- Keeps a 6202 bearing's inner ring from creeping forward on a servo motor's shaft, and narrows the opening where the shaft leaves the housing.
- Datum: front face of the inner ring.
- Shaft: ground seat 15.005 mm, which runs 2.1 mm ahead of the ring; 14 mm beyond it. The piece goes on from the front.
- Ring: land 21.4 mm across; the seal outside it must not be touched.
- Housing opening: 20 mm across, ending 2.5 mm ahead of the ring.
- Thrust: 68 N. Speed: up to 5000 rpm.
- Oil mist and splashes reach it.
- 10,000 a year.

Splashes reach this ring and nothing covers it, so it is stainless steel 420. It is turned from tube in one chucking and ground in the bore.

The bore is 14.98 mm, 0.025 tight on the seat. With an outside of 19.4 mm the pressure is about 70 MPa. Over 1.8 mm of contact and with friction of 0.1, it holds 70 x π x 15 x 1.8 x 0.1 = 590 N, against 68 N of thrust. A snap ring would need a groove in the shaft close to its most heavily bent section.

The 19.4 mm outside leaves a 0.3 mm gap in the housing's opening and stays inside the ring's land, clear of the seal. The length of 2.1 mm uses the whole ground seat and ends 0.4 mm below the housing's face. The end toward the bearing has 0.3 mm chamfers, which lead it onto the seat.

The part in CadQuery (millimetres):

```python
"""Bearing collar."""

import cadquery as cq

FRONT_BORE = 15
COLLAR_D, COLLAR_LENGTH, COLLAR_PRESS, COLLAR_CHAMFER = 19.4, 2.1, 0.02, 0.3


def make_bearing_collar():
    return (
        cq.Workplane("XY")
        .circle(COLLAR_D / 2)
        .circle((FRONT_BORE - COLLAR_PRESS) / 2)
        .extrude(COLLAR_LENGTH)
        .faces("<Z")
        .edges()
        .chamfer(COLLAR_CHAMFER)
    )


result = make_bearing_collar()
```
